In a double-acting solvent pump this part connects a driven crosshead to the piston. It also fills half of the 20 mm cylinder on the piston's lower side, so that both strokes deliver about the same.

Heights are from the crosshead's underside.

- Crosshead: 10 mm thick, with an M16x1 thread through it.
- Lead screw: 10 mm thick, fixed in height. At the bottom of the stroke it reaches up to 63 mm.
- Stroke: 60 mm. At its top, a fixed plate with a 14.3 mm bore must be met at 14 mm, as a hard stop.
- Piston: M6 thread, 9.5 mm deep, on a washer of 6.4 x 18 x 1.6 mm whose underside is at 109 mm.
- A PTFE lip seal and a rubber wiper for a 14 mm rod run on it; the seal is slipped on from the piston's end.
- Force: 434 N, push or pull. Solvent at up to 17 bar.
- Water, alcohols, hexane, ethyl acetate, dichloromethane.
- Make 1200 a year.

A 14 mm rod has 154 mm², half of the cylinder's 314 mm², which evens out the two strokes. It is turned from 316 stainless for the solvents, then ground where the lip seal runs.

The lead screw has to disappear into it, so an 11 mm bore runs 64 mm deep, 1 mm beyond the screw's end. The wall left is 1.5 mm: 434 N on 59 mm² is 7.4 MPa. Above the bore the rod is solid, so no solvent reaches the screw.

The M16x1 thread fits round that bore. Above it an 18 mm collar seats on the crosshead, which sets the ram square, and its upper face at 14 mm is the hard stop. If the ram were round all over, no spanner could hold it while the crosshead and the piston are tightened, and pliers on the rod would score the seal's track. So the collar has two flats, 16 mm across, for a thin spanner. They leave 42 mm² of its seat on the crosshead, which 434 N loads to 10 MPa.

At the top an M6 stud takes the piston. Its 4.7 mm relief is the weakest section, with 434 N on 17.3 mm², or 25 MPa. The shoulder below it is tapered over 1.5 mm so that the seal's lip slides on without being cut.

The model, in build123d:

```python
"""Ram."""

from build123d import *

Z = Vector(0, 0, 1)
O = Vector(0, 0, 0)
CUT = Mode.SUBTRACT
STROKE = 60
CROSSHEAD_T = 10
CROSSHEAD_Z = 32
RAM_D = 14
RAM_COLLAR = 14
RAM_FLATS = 16
RAM_STUD = 9.5
GLAND_T = 14
GLAND_SPIGOT = 7
WEEP_T = 13
WEEP_Z = CROSSHEAD_Z + RAM_COLLAR + STROKE
GLAND_Z = WEEP_Z + WEEP_T
BARREL_Z = GLAND_Z + GLAND_T
RAM_L = BARREL_Z + GLAND_SPIGOT + 1 - CROSSHEAD_Z


def rods(points, way, d, length, mode=Mode.ADD):
    with Locations([Plane(Vector(p), z_dir=way).location for p in points]):
        Cylinder(d / 2, length, align=(Align.CENTER, Align.CENTER, Align.MIN), mode=mode)


def holes(points, way, *steps):
    """Holes from the points along a way; each step is a diameter and a depth."""
    for d, depth in steps:
        rods(points, way, d, depth, CUT)


def turned(*steps, mode=Mode.ADD):
    """A solid of revolution about z from (diameter, z) points."""
    points = [(0, steps[0][1]), *[(d / 2, z) for d, z in steps], (0, steps[-1][1])]
    with BuildSketch(Plane.XZ) as half:
        Polygon(*points, align=None)
    revolve(half.sketch, Axis.Z, mode=mode)


with BuildPart() as ram:
    turned((14.6, 0), (16, 0.7), (16, CROSSHEAD_T - 2), (14.6, CROSSHEAD_T - 2), (14.6, CROSSHEAD_T), (18, CROSSHEAD_T), (18, RAM_COLLAR), (RAM_D, RAM_COLLAR),
           (RAM_D, RAM_L - 1.5), (RAM_D - 1, RAM_L), (4.7, RAM_L), (4.7, RAM_L + 1.5), (6, RAM_L + 1.5), (6, RAM_L + RAM_STUD - 0.6), (4.8, RAM_L + RAM_STUD))
    holes([O], Z, (11, STROKE + 4))
    with Locations([(s * (RAM_FLATS / 2 + 1), 0, (CROSSHEAD_T + RAM_COLLAR) / 2) for s in (-1, 1)]):  # the collar's flats, for a thin spanner
        Box(2, 20, RAM_COLLAR - CROSSHEAD_T + 2, mode=CUT)

result = ram.part
```
